A fixed pulley at the elbow of a wafer arm keeps the hand's heading, by a belt to the wrist. It does not turn on its post: the arm rolls the belt round it.

The post is 12 mm in diameter with a 4 x 4 x 10 mm key, 1.5 mm proud. The pulley stands on a bearing's inner ring (bearing 12 x 24 mm), which is the zero for heights. Around it turns a circle of four M4 screw heads, from 15 mm radius outwards and 3.5 mm high. The belt is HTD 5M, 9 mm wide, with its middle at 12 mm; 21 teeth are needed, and its lower edge must be guided here. A 15 mm washer clamps the pulley from above, at 17.5 mm.

Torque reaches 2 N m. The arm works at 1 Pa. Yearly need: 150.

The belt runs well above the bearing, with moving screw heads in between, so this is a pulley on a narrow hub. The hub is 22 mm across and clears the heads by 4 mm. The belt's flange, 36.5 mm across, begins at 5.5 mm height and passes 2 mm over them. At the very bottom the hub steps down to 15 mm for 1 mm, so that it touches only the inner ring.

It is turned from 6061, with milled teeth and a broached keyway. The toothed face is 10.5 mm long for a 9 mm belt, with 0.5 mm between belt and flange. The upper end has no flange, so the belt slips on from above.

At 2 N m the key pushes with 333 N. On its 6 mm of straight side that is 37 MPa, which aluminium bears. Between keyway and tooth gap 6 mm of metal remain.

The model, in FreeCAD:

```python
"""Elbow pulley."""

import math
import FreeCAD as App
import Part
from FreeCAD import Vector

SLIP = 0.04
BELT_PITCH = 5
BELT_LAND = 0.57
LIGHT_BELT = 9
BELT_PLAY = 0.5
GROOVE_RADIUS, GROOVE_DEPTH = 1.5, 2.1  # the teeth's edges are broken as they are cut and drawn sharp
B6901 = (12, 24, 6)
WIDE_KEY = (4, 1.8)  # a square parallel key, DIN 6885 A: width, depth of the keyway in the hub


def pitch_radius(teeth):
    return teeth * BELT_PITCH / (2 * math.pi)


def over_teeth(teeth):
    return round(2 * (pitch_radius(teeth) - BELT_LAND), 2)


def groove_centre(teeth):
    return over_teeth(teeth) / 2 - GROOVE_DEPTH + GROOVE_RADIUS


def grooves(teeth, z):
    """The gaps between a pulley's teeth; the first lies on +x."""
    x, r = groove_centre(teeth), GROOVE_RADIUS
    outer = over_teeth(teeth) / 2 + 1
    root = Part.Arc(Vector(x, r, z), Vector(x - r, 0, z), Vector(x, -r, z)).toShape()
    sides = Part.makePolygon([Vector(x, -r, z), Vector(outer, -r, z), Vector(outer, r, z), Vector(x, r, z)])
    gap = Part.Face(Part.Wire([root] + sides.Edges))
    return [gap.rotated(Vector(0, 0, 0), Vector(0, 0, 1), 360 * i / teeth) for i in range(teeth)]


def hub_keyway(key, d, length):
    width, in_hub = key
    return Part.makeBox(d / 2 + in_hub, width, length, Vector(0, -width / 2, 0))


SMALL_TEETH = 21
LINK_GAP = 3
COVER_THICK = 3
UPPER_HEIGHT = 44
FORE_LEDGE = 15
FORE_Z = UPPER_HEIGHT + COVER_THICK + LINK_GAP
POST_D = B6901[0]
POST_FLANGE = (34, 5)
POST_COLLAR = (15, 1.5)
POST_FOOT = POST_FLANGE[1] + POST_COLLAR[1]
ELBOW_POST_Z = 6
SLEEVE_Z = ELBOW_POST_Z + POST_FOOT
FORE_FACE = 10.5
FORE_BELT_Z = FORE_Z + FORE_LEDGE + 7.5
ELBOW_SPAN = 48
SMALL_RIM = (36.5, 1.5)
ELBOW_HUB = FORE_BELT_Z - LIGHT_BELT / 2 - BELT_PLAY - SMALL_RIM[1] - SLEEVE_Z - ELBOW_SPAN

EDGE = 0.4
COLLAR_EDGE = 0.3
collar_r = POST_COLLAR[0] / 2
hub_r = 22 / 2
rim_r = SMALL_RIM[0] / 2
teeth_r = over_teeth(SMALL_TEETH) / 2
bore_r = (POST_D + SLIP / 2) / 2
rim_top = ELBOW_HUB + SMALL_RIM[1]
length = rim_top + FORE_FACE

# (radius, z) along the outside and back down the bore, with the edges chamfered
section = [
    (collar_r - COLLAR_EDGE, 0),
    (collar_r, COLLAR_EDGE),
    (collar_r, 1),
    (hub_r - EDGE, 1),
    (hub_r, 1 + EDGE),
    (hub_r, ELBOW_HUB),
    (rim_r - EDGE, ELBOW_HUB),
    (rim_r, ELBOW_HUB + EDGE),
    (rim_r, rim_top - EDGE),
    (rim_r - EDGE, rim_top),
    (teeth_r, rim_top),
    (teeth_r, length - EDGE),
    (teeth_r - EDGE, length),
    (bore_r + EDGE, length),
    (bore_r, length - EDGE),
    (bore_r, EDGE),
    (bore_r + EDGE, 0),
]
outline = Part.makePolygon([Vector(r, 0, z) for r, z in section + section[:1]])

pulley = Part.Face(outline).revolve(Vector(0, 0, 0), Vector(0, 0, 1), 360)
pulley = pulley.cut([gap.extrude(Vector(0, 0, -FORE_FACE)) for gap in grooves(SMALL_TEETH, length)])
pulley = pulley.cut(hub_keyway(WIDE_KEY, POST_D, length))

result = pulley.removeSplitter()
Part.show(result)
```
